- A round ornament, like a hatch or bolt head, for the flat top of each shoulder turret on a toy spider.
- Datum: the centre of a 2.5 mm hole through the turret's top, which is flat there. The ABS wall is 1.8 mm thick, with free space beneath.
- Outboard, a neighbouring trim piece begins 6.5 mm from the datum; inboard, the shell itself steps up by about 2.5 mm at 6.4 mm from the datum, and another trim piece lies on that step from 7.9 mm.
- It must look the same at any rotation, so that it can be fitted without aligning.
- It carries no load apart from a child's fingers, and stays dry.
- 200,000 a year, two per toy.

Any rotation must do, so every feature is round and the same piece serves both shoulders. I mould it in ABS to match the shell it is glued to.

The disc is 12 mm across, which leaves 0.5 mm to the outboard trim and 0.4 mm to the shell's step inboard. A 2.4 mm peg centres it in the 2.5 mm hole. At 2.6 mm long, the peg passes right through the 1.8 mm wall, so the full depth of the hole guides it.

A raised ring, 2.9 mm high, surrounds a centre sunk by 0.7 mm. That step throws a shadow and gives the look of a hatch without a second colour.

The mould parts at the rim on the underside: ring and disc lie in one half, the peg in the other. No slide is needed, and the parting line is hidden against the turret.

The part in CadQuery (millimetres):

```python
"""Cap."""

import cadquery as cq

PEG_D = 2.4
CAP_D = 13.0

r = CAP_D / 2
cap = (
    cq.Workplane("XZ")
    .polyline([
        (0, -2.6),
        (PEG_D / 2, -2.6),
        (PEG_D / 2, 0),
        (r - 0.5, 0),
        (r - 0.6, 1.2),
        (r - 2, 1.4),
        (r - 2.2, 2.9),
        (r - 3.6, 2.9),
        (r - 3.8, 2.2),
        (0, 2.2),
    ])
    .close()
    .revolve(360, (0, 0, 0), (0, 1, 0))
)

result = cap
```
